A ring magnet has to be carried on a motor shaft much thinner than its bore. This sleeve fills the space and closes the magnetic circuit inside the ring. Datum: the rear face of the shaft's 7 mm collar.

- Shaft: 5.97 mm across behind the collar
- Magnet: 8.5 mm bore, 11.4 mm outside, 35 mm long, eight poles; it lies from 1 to 36 mm behind the datum
- Stator bore of 12 mm around the magnet
- The magnet must find its place along the shaft without a gauge
- Peak torque 0.19 N m; magnet concentric with the shaft
- 1,500 a year

Eight poles push their flux through the sleeve from one pole to the next, so it must be iron. Free-cutting steel does this and turns quickly.

The bore is reamed to 6 mm and the outside is then turned true to it, since any error there moves the magnet in its air gap. The body is 8.44 mm across, which leaves 0.06 mm on the diameter for adhesive in the magnet. The shaft joint has 0.03 mm.

At the front a flange, 10 mm across and 1 mm thick, does the locating: its front face meets the shaft's collar and its rear face stops the magnet. It stays below the magnet's 11.4 mm and so clear of the stator.

Peak torque puts 190 / (3 × π × 6 × 36) = 0.09 MPa on the inner bond, so neither key nor knurl is needed. Chamfers of 0.3 mm lead the shaft and the magnet in. The bonded faces are left uncoated.

The part in CadQuery (millimetres):

```python
"""Rotor core. z = 0 is its rear end, 36 mm behind the datum; z points forward, to the shaft's collar."""

import cadquery as cq

GLUE_GAP = 0.06
LEAD_IN = 0.3
LAMINATIONS = 70
LAMINATION_T = 0.5
STACK_L = LAMINATIONS * LAMINATION_T
SHAFT_BODY_D = 6
MAGNET_ID = 8.5
CORE_FLANGE_D = 10
CORE_FLANGE_L = 1

result = (
    cq.Workplane("XY")
    .circle((MAGNET_ID - GLUE_GAP) / 2)
    .extrude(STACK_L)
    .faces("<Z")
    .edges()
    .chamfer(LEAD_IN)
    .faces(">Z")
    .workplane()
    .circle(CORE_FLANGE_D / 2)
    .extrude(CORE_FLANGE_L)
    .faces(">Z")
    .workplane()
    .hole(SHAFT_BODY_D)
    .faces(">Z")
    .edges(cq.selectors.RadiusNthSelector(0))
    .chamfer(LEAD_IN)
)
```
